The PCR cabinet's rear wall is hollow, to carry recirculated air and cables between a duct below and a hood above. Design its outer skin.

x is from mid-width, y back from the chamber panel's rear face, z up from the duct's top, on which the skin stands. Duct and hood are 737 mm wide. The hood rests on the skin at z 486, its rear face at y 30.8. Air enters and leaves through the duct's top but must not enter the hood. Screws from the chamber arrive at x ±335, z 56, 81, 99, 276 and 451. At the front, the duct's upright flange fills x ±318 up to z 17. Two snap-in connectors face up at y 14.8: one at x -60, cut-out 27.8 x 9.4 mm, one at x 60, 15.1 x 9.4 mm. They grip at most 1.7 mm. Cable clips need M4 studs at x -71 and 49, z 53 and 423. Two people lift the cabinet: 2.5 kg at most. It is wiped with ethanol. 600 a year.

This is a shallow pan, open below to the duct and all but closed at the top against the hood. Its sides bring the rear face flush with the hood at 30.8 mm. They then return inward by 40.5 mm, to x ±328, so that the chamber's screws at ±335 find metal. Ten 5.4 mm holes there take pressed-in M4 nuts.

The top flange reaches to 0.5 mm from the chamber panel between the returns. Alone it wouldn't keep the air out of the hood: with a further 1 mm behind the returns and 2.25 mm at each side, about 5 cm² would stay open. So I fill these gaps and the corner reliefs with neutral-cure silicone sealant, which doesn't corrode the metal and withstands the ethanol. It goes in from above once the chamber's screws are tight, before the hood goes on, and is struck off flush where the hood rests. Whoever takes the skin off must cut the sealant and renew it. The flange also holds both connectors. They allow 1.7 mm, so I use 1.5 mm sheet, which leaves 0.2 mm for powder on both faces. Reliefs at the upper corners let top and sides fold separately.

About 0.45 m² of 1.5 mm 5052 weighs 0.45 x 1.5 x 2.68 = 1.8 kg. In 1.2 mm stainless it would be 4.3 kg, over the limit. The skin is laser cut, folded on the brake and powder coated.

The part in build123d (millimetres):

```python
"""Outer back. Here y starts at the chamber panel's front face, so its rear face is at y 1.2; z starts at the bench, so the duct's top is at z 127."""

from build123d import *

HALF = 737 / 2
SS = 1.2
AL = 1.5
CLINCH_M4 = 5.4
SPLICE_Z = 217
HOOD_Z = 613
BACK_DEPTH = 32
POST_X = 335
FRAME_X = 328
FRAME_ROWS = (99, 183, 403, 578)
FRAME_SCREWS = [(s * POST_X, z) for s in (-1, 1) for z in FRAME_ROWS]
BRACKET_SCREWS = [(x, SPLICE_Z + z) for x in (-POST_X, -24, 24, POST_X) for z in (-9, 9)]
DUCT_TOP = 127
LOOM_X = -60
LOOM_Y = 16
LEAD_X = 60
LOOM_WAYS = 4
LEAD_WAYS = 2
WAY_PITCH = 6.35
PLUG_W = 9
CLIP_REACH = 11
CUT = Mode.SUBTRACT
UPRIGHT = Rot(90, 0, 0)
LOOM_CLIPS, LEAD_CLIPS = ([Pos(x - CLIP_REACH, BACK_DEPTH - AL, z) * UPRIGHT for z in (180, 550)] for x in (LOOM_X, LEAD_X))


def on_outer_back(x, z):
    """Whether the screw there has its nut in the outer back."""
    return abs(x) == POST_X and z > DUCT_TOP


def plug_length(ways):
    return ways * WAY_PITCH + 2


def plug_cut(ways):
    return plug_length(ways) + 0.4, PLUG_W + 0.4


def bent(points, t, outer_radii=None):
    """Section of bent sheet: one face follows the points, and the metal lies to their right."""
    near = [Vector(p) for p in points]
    sides = [(b - a).cross(Vector(0, 0, 1)).normalized() for a, b in zip(near, near[1:])]
    far = [p + (a + b) * (t / (1 + a.dot(b))) for p, a, b in zip(near, sides[:1] + sides, sides + sides[-1:])]
    with BuildSketch() as section:
        Polygon(*far, *near[::-1], align=None)
        for k, radius in enumerate(outer_radii or [2 * t] * (len(points) - 2), 1):
            outside, inside = (near[k], far[k]) if sides[k - 1].cross(sides[k]).Z < 0 else (far[k], near[k])
            fillet(section.vertices().sort_by_distance(outside)[0], radius)
            fillet(section.vertices().sort_by_distance(inside)[0], radius - t)
    return section.sketch


def both(points):
    """The points, then their mirror images in reverse."""
    return points + [(-x, y) for x, y in reversed(points)]


with BuildPart() as back:
    with BuildSketch(Plane.XY.offset(DUCT_TOP)):
        add(bent(both([(-FRAME_X, SS), (-HALF, SS), (-HALF, BACK_DEPTH)]), AL))
    extrude(amount=HOOD_Z - DUCT_TOP)
    with Locations((0, BACK_DEPTH, HOOD_Z)):
        Box(2 * HALF, 5 * AL, 5 * AL, mode=CUT)  # corner reliefs
    with BuildSketch(Plane.YZ):
        add(bent([(SS + AL + 1, HOOD_Z), (BACK_DEPTH, HOOD_Z), (BACK_DEPTH, HOOD_Z - 10)], AL))
    extrude(amount=HALF - 2.5 * AL, both=True)
    with Locations((0, SS + 0.5, HOOD_Z)):
        Box(2 * (FRAME_X - 1), LOOM_Y, AL, align=(Align.CENTER, Align.MIN, Align.MAX))  # reaches to 0.5 mm from the chamber panel; silicone fills the gap
    for x, ways in ((LOOM_X, LOOM_WAYS), (LEAD_X, LEAD_WAYS)):
        with Locations((x, LOOM_Y, HOOD_Z)):
            Box(*plug_cut(ways), 4 * AL, mode=CUT)
    with Locations(*LOOM_CLIPS, *LEAD_CLIPS):
        Hole(2, 2 * AL)
    with Locations(UPRIGHT), Locations(*[p for p in FRAME_SCREWS + BRACKET_SCREWS if on_outer_back(*p)]):
        Hole(CLINCH_M4 / 2, 4 * AL)

result = back.part
```
